Under a delivery robot's chassis hang a floating front bumper and a fixed rear skirt, each on three of these posts.

Requirements:
- The chassis underside has M4 threads, 6 mm deep. A cap screw with a 12 mm washer comes up from below.
- Each shell has a level plastic rib, 5 mm thick, whose top lies 33 mm below the chassis.
- The front rib has slots 12.1 mm long, 7.4 mm wide in the middle and 9 mm at the sides. It must slide 5 mm back and forth without binding. The rear rib has round 7.3 mm holes.
- The washer carries the rib.
- Worst load: a 500 N knock, level, on one post at the rib.
- 6,000 a year; dust and damp from the floor.

The post has two jobs: to space the rib from the chassis and to guide it. I make it one stepped bush. The upper body is 14 mm across and 32.6 mm long; the guide pin below it is 7 mm across and 5.4 mm long. The pin is 0.4 mm longer than the rib is thick, so tightening the screw clamps the washer against the pin and leaves the rib free.

A 500 N knock acts 35.5 mm below the chassis, a moment of 17.8 N m. The 14 mm foot tips about its edge, so the screw is pulled with 17,800 / 7 = 2.5 kN, which a class 8.8 M4 bears. The pin bends with about 52 MPa at its root and the body with 67 MPa, both low for 6061-T6. The pin's end is pressed harder: the lead-in leaves a ring of 6 by 4.5 mm under the washer, 12.4 mm², and 2.5 kN puts about 205 MPa on it, against a yield of 275 MPa. The usual 3 N m for this screw would pull about 3.8 kN and crush the ring with 300 MPa, so the screw is tightened to 2 N m, which gives 2.5 kN. Aluminium also doesn't rust on a wet floor.

It is turned from bar and drilled 4.5 mm through. A 0.5 mm lead-in helps the pin into the rib.

The part in CadQuery (millimetres):

```python
"""Bumper post, drawn upside down: the chassis end is at the bottom, the pin points up from z = 0."""

import cadquery as cq

RIB = 5                     # ribs that are bonded into the shells
CHASSIS_Z = 88
CLEAR = {3: 3.4, 4: 4.5, 5: 5.5, 6: 6.6}
BUMPER_RIB_Z = 50
BUMPER_PIN = 7


def turned(*corners):
    """A solid of revolution about z, from (radius, z) corners."""
    return cq.Workplane("XZ").polyline(corners).close().revolve(360, (0, 0), (0, 1))


def flanged_profile(bore, d, length, flange_d, flange_t):
    """A bush with its flange below z = 0, and a lead-in at the other end."""
    return [(bore / 2, -flange_t), (flange_d / 2, -flange_t), (flange_d / 2, 0), (d / 2, 0), (d / 2, length - 0.5), (d / 2 - 0.5, length), (bore / 2, length)]


BUMPER_POST = (CLEAR[4], BUMPER_PIN, RIB + 0.4, 14, CHASSIS_Z - BUMPER_RIB_Z - RIB - 0.4)

result = turned(*flanged_profile(*BUMPER_POST))
```
